- Clamps a lens barrel to its carrying plate and holds a light diode on the lens axis. Two per product, 240 a year.
- Datum: the plate's rear face.
- Barrel: an M14 x 1 outside thread stands 6 mm out of the plate through a 14.4 mm hole. It is anodised, and cut 0.08 mm under size for that.
- Diode: a 5 mm can, 4.5 mm long, with a 5.8 mm flange at its rear. Its window must lie 9.5 mm behind the datum to suit the lens; it is glued in.
- Plate end: a disc 20 mm across.
- A hood passes 11.9 mm above the axis at the highest setting.
- Tightened by hand tool. No stray light may reach the diode.

This is a nut with a diode seat, and both must share the lens axis. The M14 thread and the 5.1 mm diode bore are therefore turned in one holding, from 6061 bar.

Length follows from the optics. The diode's flange rests on the back, its can reaches 4.5 mm in, and the window must be at 9.5 mm: 14 mm in all. The front is bored 9 mm deep, with 7 mm of thread and a 2 mm relief. The barrel's 6 mm stub never bottoms, so the cap pulls tight on the plate.

The outside is 20 mm, like the plate's end, and stays under the hood. Two flats, 18 mm across and 4 long, take a spanner at the solid back, away from the thin threaded wall.

Black anodising limits reflections. The thread is plugged during that bath, since the barrel's thread already allows for its own coat.

CAD program (FreeCAD, mm):

```python
"""Barrel cap. The barrel's nut, which carries the diode."""

import FreeCAD as App
import Part
from FreeCAD import Vector

BARREL_D = 20
BARREL_THREAD = 14
CAP_L, CAP_BORE, CAP_RELIEF, CAP_CHAMFER = 14, 9, (14.3, 2), 1
CAP_FLATS, CAP_FLATS_L = 18, 4
DIODE_BORE = 5.1
SIDES = (-1, 1)


def slab(x, y, z):
    """A box between the limits x, y and z."""
    return Part.makeBox(abs(x[1] - x[0]), abs(y[1] - y[0]), abs(z[1] - z[0]), Vector(min(x), min(y), min(z)))


def span(width, middle=0):
    return middle - width / 2, middle + width / 2


cap = Part.makeCylinder(BARREL_D / 2, CAP_L)
cap = cap.makeChamfer(CAP_CHAMFER, [e for e in cap.Edges if e.CenterOfMass.z > CAP_L - 0.01])
cap = cap.cut(Part.makeCylinder(DIODE_BORE / 2, CAP_L))
cap = cap.cut(Part.makeCylinder(BARREL_THREAD / 2, CAP_BORE))
relief_d, relief_l = CAP_RELIEF  # the thread's relief
cap = cap.cut(Part.makeCylinder(relief_d / 2, relief_l, Vector(0, 0, CAP_BORE - relief_l)))
for s in SIDES:  # spanner flats
    cap = cap.cut(slab((s * CAP_FLATS / 2, s * BARREL_D), span(BARREL_D), (CAP_L - CAP_FLATS_L, CAP_L)))

result = cap
Part.show(result)
```
